- Holds one end of a hip servo between the two body plates of a legged robot, and ties the plates together there.
- Plates: 6 mm thick, 23 mm apart. Each has a notch in its edge, 10.6 wide and 3 deep, with an M2 thread at mid-thickness; the two threads are 29 mm apart.
- Servo ear: its face lies 6 mm inside the plates' edge. Two 4.2 mm holes, 10 mm apart one above the other, are centred between the plates. The ear is 2.5 thick, with a gusset 1.5 wide and 1.5 high between the holes, facing outward.
- Servo case: it begins 3.75 mm to one side of the line through the ear's two holes, and stands 3.5 mm outward from the ear's face; from 5.5 mm on it stands higher.
- A leg swings past 2.5 mm outside the plates' edge.
- Load on the bracket: 1.4 N m tipping the servo, 10 N pulling it outward, and 18 N up or down.
- The bracket must locate the servo as well as hold it.
- 100 a year, dry indoor use.

The leg passes close by, so the outside has to be flush: a strip 35 x 10 x 3 mm that fills both notches, with countersunk M2 holes 29 mm apart.

The ear sits 3 mm behind the notch, so I mill two bosses to reach it. They are 6.5 mm across, which leaves 3.5 mm between them for the 1.5 mm gusset. On each boss a 4.1 mm pilot, 2 mm long, enters the ear's 4.2 mm hole and locates the servo. An M2.5 thread runs through pilot, boss and strip, so the screw gets about 7 mm of metal.

The strip reaches 1.25 mm over the servo's case, which would foul it by 0.5 mm. Between the plates the back is therefore relieved by 1 mm, which leaves 2 and clears the case by 0.5. Tipping and pull put up to 1,400 / 29 + 10 / 2 = 53 N on an end screw. At the edge of a boss that is 53 x 6.25 = 331 N mm on 6.7 mm³, or 49 MPa, low for 6061-T6. Bosses and strip are milled from one bar, so no loose spacers need holding during assembly.

The part in CadQuery (millimetres):

```python
"""Strip bracket. x runs upward from midway between the plates, z outward; z = 0 is the back of the notches, 3 inside the plates' edge."""

import cadquery as cq

EDGE_BREAK = 0.3
PLATE_THICK, PLATE_GAP = 6, 23
BODY_DEPTH = 2 * PLATE_THICK + PLATE_GAP
BRACKET_THICK, BRACKET_WIDTH = 3, 10
FLANGE_WIDTH = 26
BRACKET_PITCH = BODY_DEPTH - PLATE_THICK
BRACKET_HOLE_D = 3
BOSS_SEAT_D, BOSS_HEIGHT, RELIEF, PILOT_D, PILOT_LENGTH = 6.5, 4, 1, 4.1, 2
M2_5 = 2.5
M2_CLEAR = 2.4
M2_SINK_D = 4.5
EAR_PITCH_Y = 10

bracket_holes = [(k * EAR_PITCH_Y / 2, 0) for k in (-1, 1)]
# Centres of the countersunk holes; a strip bracket has one at each end.
screw_holes = [(i * BRACKET_PITCH / 2, 0) for i in (-1, 1)]

relief = cq.Workplane("XY").rect(PLATE_GAP, FLANGE_WIDTH).extrude(RELIEF)
boss_plane = cq.Workplane("XY", origin=(0, 0, RELIEF))
bosses = boss_plane.pushPoints(bracket_holes).circle(BOSS_SEAT_D / 2).extrude(-BOSS_HEIGHT)
pilots = boss_plane.pushPoints(bracket_holes).circle(PILOT_D / 2).extrude(-(BOSS_HEIGHT + PILOT_LENGTH))

bracket = (
    cq.Workplane("XY")
    .rect(BODY_DEPTH, BRACKET_WIDTH)
    .extrude(BRACKET_THICK)
    .cut(relief)
    .union(bosses)
    .union(pilots)
)
bracket = bracket.faces("<Z").edges().chamfer(EDGE_BREAK)
bracket = (
    bracket.faces(">Z")
    .workplane(origin=(0, 0, BRACKET_THICK))
    .pushPoints(bracket_holes)
    .cskHole(M2_5, BRACKET_HOLE_D, 90)
)
bracket = (
    bracket.faces(">Z")
    .workplane(origin=(0, 0, BRACKET_THICK))
    .pushPoints(screw_holes)
    .cskHole(M2_CLEAR, M2_SINK_D, 90)
)

result = bracket
```
